The deck of a quadcopter clamps four arms from above, each bringing 4.7 N m, by M3 studs at (±23, ±38) and flat-head M3 screws at (±35, ±30), with motor leads crossing close over those heads; places are from the craft's centre, y aft. M3 fixings also meet it at 30.5 mm centres (electronics), (±25, -89) and (±15, 99) (posts), (±15.5, 64) (plug holder), (±10, -60) (beeper) and on a 20 mm square round (0, 98) (video unit), battery rests have 4 mm pegs at (±20, ±49), and camera plates enter at (±10.5, -89) with tabs 5.5 by 2 mm. Motor plugs of 11.3 by 5.3 mm must pass at y = ±29, thin cables at y = -45, 45 and 98, and a slanting 21.4 by 10.8 mm plug at y = 65, all without chafing, while the electronics below need air from the sides, where a USB plug also needs room and two 4.5 mm supply leads, at y = ±8 from x = -23 outward, stand 0.4 mm above the deck's underside; 200 a year, for dry weather.

So many cables cross this deck that I want it to insulate. Phenolic laminate does, and 3 mm sheet is routed with no tooling, which suits 200 a year.

One plate 225 mm long and 80 mm wide carries everything from camera to tail, so all the fixings share one set of holes. It is widest at the arm roots, where the clamping is.

The openings follow what passes through:

- 39 by 13 mm at y = ±29 for the motor plugs.
- 14 by 10 mm at each of the three places for thin cables, with room for a rubber lining against chafing.
- 23 by 21 mm for the main plug, long enough for its slant.

Side notches 25 mm long let air reach the electronics, and clear the supply leads and the USB plug. The arm screws are countersunk to 6.8 mm, so their heads lie flush under the motor leads. The rests' pegs get 4.2 mm holes, and the camera tabs get round-ended slots of 7 by 2.1 mm, which a small cutter can make.

The part in CadQuery (millimetres):

```python
"""Middle plate."""

import math
import cadquery as cq

M3_CLEAR = 3.2
SINK_D = 6.8  # countersink for ISO 10642 M3
ROTORS = [("front right", -1, -1, 1, 132), ("rear right", -1, 1, -1, 49), ("rear left", 1, 1, 1, 127), ("front left", 1, -1, -1, 49)]
CORNERS = [(sx, sy) for _, sx, sy, _, _ in ROTORS]
SIDES = (-1, 1)
PLATE_T = 3
POST, NOSE_POST, TAIL_POST, ROOT_BOLT = (23, 38), (25, -89), (15, 99), (35, 30)
STACK = 30.5  # flight stack pattern, M3
SIDE_NOTCH = [(30, -12.5, 2), (19.5, -12.5, 3), (19.5, 12.5, 3), (30, 12.5, 2)]  # air for the speed controller, room for its leads and the USB plug
MIDDLE_EDGE = [(22.5, -102, 5), (29.5, -93, 5), (29.5, -85, 5), (26, -80, 5), (26, -54, 8), (30, -45, 8), (40, -34, 5), (40, -27, 5), (30, -19, 6), *SIDE_NOTCH,
               (30, 19, 6), (40, 27, 5), (40, 34, 5), (30, 45, 8), (27, 61, 8), (21, 69, 8), (19.5, 100, 20), (18, 123, 3)]
PHASE_SLOT_Y, PHASE_SLOT = 29, (39, 13)  # lets the motor sockets through
PLUG_SLOT_Y, PLUG_SLOT = 65, (23, 21, 2)  # for the main plug
RADIO_SLOT_Y, VIDEO_SLOT_Y, TAIL_SLOT_Y, RADIO_SLOT = -45, 45, 98, (14, 10)
SLOT_R = 3
PAD_AT = (20, 49)
PAD_HOLE_D = 4.2
BEEPER_SCREW = (10, -60)
CAMERA_Y = NOSE_POST[1]
CAMERA_W = 19
CHEEK_T = 2
TAB_SLOT = (7, 2.1)
AIR_PATTERN = 20
AIR_PATTERN_Y = TAIL_SLOT_Y
HOLDER_SCREW = (15.5, 64)


def pair(x, y):
    return [(-x, y), (x, y)]


def four(x, y):
    return [(sx * x, sy * y) for sx, sy in CORNERS]


def flip_x(corners):
    return [(-x, y, r) for x, y, r in reversed(corners)]


def both_sides(half):
    return half + flip_x(half)


def outline(corners, plane="XY"):
    """A closed wire through corners (x, y, radius)."""
    bends = []
    for before, (x, y, r), after in zip(corners[-1:] + corners[:-1], corners, corners[1:] + corners[:1]):
        at = cq.Vector(x, y)
        back, ahead = (cq.Vector(*before[:2]) - at).normalized(), (cq.Vector(*after[:2]) - at).normalized()
        half = back.getAngle(ahead) / 2
        crown = at + (back + ahead).normalized() * (r / math.sin(half) - r)
        bends.append((at + back * (r / math.tan(half)), crown, at + ahead * (r / math.tan(half))))
    first = bends[-1][2]
    wire = cq.Workplane(plane).moveTo(first.x, first.y)
    for start, crown, end in bends:
        wire = wire.lineTo(start.x, start.y).threePointArc(crown, end)
    return wire.close()


def rounded_slot(width, height, r):
    return cq.Sketch().rect(width, height).vertices().fillet(r)


POSTS, STANDOFFS = four(*POST), pair(*NOSE_POST) + pair(*TAIL_POST)
STACK_HOLES = four(STACK / 2, STACK / 2)
AIR_HOLES = [(x, AIR_PATTERN_Y + y) for x, y in four(AIR_PATTERN / 2, AIR_PATTERN / 2)]
CHEEK_X = (CAMERA_W + CHEEK_T) / 2
RADIO_SLOTS = (RADIO_SLOT_Y, VIDEO_SLOT_Y, TAIL_SLOT_Y)

plate = (
    outline(both_sides(MIDDLE_EDGE))
    .extrude(PLATE_T)
    .faces(">Z")
    .workplane(origin=(0, 0, PLATE_T))
    .pushPoints([(0, s * PHASE_SLOT_Y) for s in SIDES])
    .placeSketch(rounded_slot(*PHASE_SLOT, SLOT_R))
    .cutBlind(-PLATE_T)
    .pushPoints([(0, y) for y in RADIO_SLOTS])
    .placeSketch(rounded_slot(*RADIO_SLOT, SLOT_R))
    .cutBlind(-PLATE_T)
    .pushPoints([(0, PLUG_SLOT_Y)])
    .placeSketch(rounded_slot(*PLUG_SLOT))
    .cutBlind(-PLATE_T)
    .pushPoints(pair(CHEEK_X, CAMERA_Y))
    .slot2D(*TAB_SLOT, 90)
    .cutBlind(-PLATE_T)
    .pushPoints(POSTS + STANDOFFS + STACK_HOLES + AIR_HOLES + pair(*HOLDER_SCREW) + pair(*BEEPER_SCREW))
    .hole(M3_CLEAR)
    .pushPoints(four(*PAD_AT))
    .hole(PAD_HOLE_D)
    .pushPoints(four(*ROOT_BOLT))
    .cskHole(M3_CLEAR, SINK_D, 90)
)

result = plate
```
